This lid closes a 2 mL laboratory tube holding acetonitrile at up to 40 °C, and must seal against 1 bar, open under a thumb at 10 to 30 N and shut at 50 N or less. All heights are from the tube's flat rim, 12.5 mm across: the mouth narrows from 10.04 mm there to 9.04 mm at 1.5 mm down, stays so to 1.6 mm, then opens to 9.20 ±0.07 mm between 1.8 and 2.8 mm. The 2 mL line lies 2.4 mm down, and the lid should stay above it. A strap from the tube continues unbroken into the lid at rim height, with its outer face 11.1 mm from the axis, 3 mm wide and 0.38 mm thick. Users write a sample number on top, and tubes stand at 13.5 mm pitch across the strap. Yearly need: 2 million.

The seal has to fit in the top 2.4 mm of the mouth, so I use a short springy skirt rather than a long plug. It ends 2.2 mm down in a 9.44 mm lip, 0.24 mm larger than the bore. With the lip also held to ±0.07 mm, at least 0.10 mm remains.

The skirt is hollow and 0.35 mm thick at the lip, so that it can squeeze through the 9.04 mm neck. A ramp behind the lip bears under that neck and holds the lid down. Snap forces need measuring on samples.

The plate is 13 mm across and 1.5 mm high, with a flat top for writing. Opposite the strap it runs out into a solid tab, 2.7 mm beyond the plate's round edge, which lifts the front of the lip first.

Medical polypropylene, injection moulded, suits solvent, strap and volume. Lid and tube are moulded together, open and with the strap straight, 22.8 mm from axis to axis. The program draws the lid shut and its half of the strap folded, so the strap must be drawn straight before the mould is cut. The lip is a 4.2% undercut, stripped warm once the pin in the hollow has drawn back. The strap thickens from 0.38 to 0.6 mm at the plate.

The part in build123d (millimetres):

```python
"""Cap, drawn shut, with its half of the strap folded. The origin is the middle of the face that lands on the tube's rim."""

from math import radians, sin, tan
from build123d import *

BARREL_R = 10.8 / 2  # standard 1.5 / 2 mL tube, for the 11.0 hole of a rotor
WALL = 0.8
COLLAR_R = 13 / 2
EDGE_R, CORNER_R, EDGE_DRAFT = 0.2, 0.3, 2
CAP_H, TAB_ANGLE, TAB_R = 1.5, 35, 2.9
PLATE = 1  # inside the plug
PLUG_DEPTH, PLUG_WALL, PLUG_DRAFT = 2.2, 0.35, 1  # thin, so that it springs under a thumb
LIP_H, LIP_RAMP, LIP_LAND, LIP_EDGE_R = 0.2, 0.6, 0.2, 0.1
SQUEEZE = 0.12  # of the lip in the seal band, a side
STRAP_W, ROOT_T, HINGE_T = 3, 0.65, 0.38
LOOP_X, LOOP_H, BEND_R, BEND_ANGLE = 11.1, 1.25, 1, 80
BAND_R = BARREL_R - WALL
LIP_R = BAND_R + SQUEEZE
HOLLOW_R = LIP_R - PLUG_WALL
ROOT_X = COLLAR_R - 2 * EDGE_R


def folded_strap():
    """Side view of half the strap, from its root to the middle of the bend; the rim lies at 0."""
    with BuildSketch() as side:
        with BuildLine():
            outer = CenterArc((BEND_R - LOOP_X, 0), BEND_R, 180, BEND_ANGLE)
            inner = CenterArc((BEND_R - LOOP_X, 0), BEND_R - HINGE_T, 180, BEND_ANGLE)
            under = TangentArc(outer @ 1, (-ROOT_X, -LOOP_H), tangent=outer % 1)
            over = TangentArc(inner @ 1, (-ROOT_X, ROOT_T - LOOP_H), tangent=inner % 1)
            Line(under @ 1, over @ 1)
            Line(outer @ 0, inner @ 0)
        make_face()
    return side.sketch


def strap_root(part, outside_z):
    """The corners where the strap has just met the cap, but for the one on the loop's outside."""
    return part.edges(Select.NEW).filter_by(lambda edge: abs(edge.center().Z - outside_z) > ROOT_T / 4)


strap = folded_strap

ceiling, slope = CAP_H - PLATE, tan(radians(PLUG_DRAFT))
neck_r, neck_z = LIP_R - LIP_H, LIP_LAND + LIP_RAMP - PLUG_DEPTH
with BuildPart() as cap:
    # Plate, drawn out to a solid lift tab
    with BuildSketch(Plane.XY.offset(CAP_H)):
        with BuildLine():
            back = CenterArc((0, 0), COLLAR_R, 90 - TAB_ANGLE, 180 + 2 * TAB_ANGLE)
            FilletPolyline(back @ 1, (COLLAR_R / sin(radians(TAB_ANGLE)), 0), back @ 0, radius=TAB_R)
        make_face()
    extrude(amount=-CAP_H, taper=EDGE_DRAFT)
    fillet(cap.faces().filter_by(Plane.XY).edges(), EDGE_R)
    # Plug: sealing lip, back ramp and neck
    with BuildSketch(Plane.XZ) as plug:
        Polygon((0, 0), (0, -PLUG_DEPTH), (LIP_R, -PLUG_DEPTH), (LIP_R, LIP_LAND - PLUG_DEPTH),
                (neck_r, neck_z), (neck_r - neck_z * slope, 0), align=None)
        fillet(plug.vertices().sort_by_distance((LIP_R, -PLUG_DEPTH))[0], LIP_EDGE_R)
    revolve(axis=Axis.Z)
    fillet(cap.faces().filter_by(Plane.XY).sort_by(Axis.Z)[1].inner_wires().edges(), CORNER_R)
    # Its hollow, which follows the flare and lets the lip spring
    with BuildSketch(Plane.XZ):
        Polygon((0, ceiling), (0, -PLUG_DEPTH), (HOLLOW_R, -PLUG_DEPTH), (neck_r - PLUG_WALL, neck_z),
                (neck_r - PLUG_WALL - (ceiling - neck_z) * slope, ceiling), align=None)
    revolve(axis=Axis.Z, mode=Mode.SUBTRACT)
    fillet(cap.faces().filter_by(Plane.XY).sort_by(Axis.Z)[-2].edges(), CORNER_R)
    # Upper half of the strap
    with BuildSketch(Plane.XZ):
        add(strap().mirror(Plane.XZ))
    extrude(amount=STRAP_W / 2, both=True)
    fillet(strap_root(cap, LOOP_H), CORNER_R)

result = cap.part
```
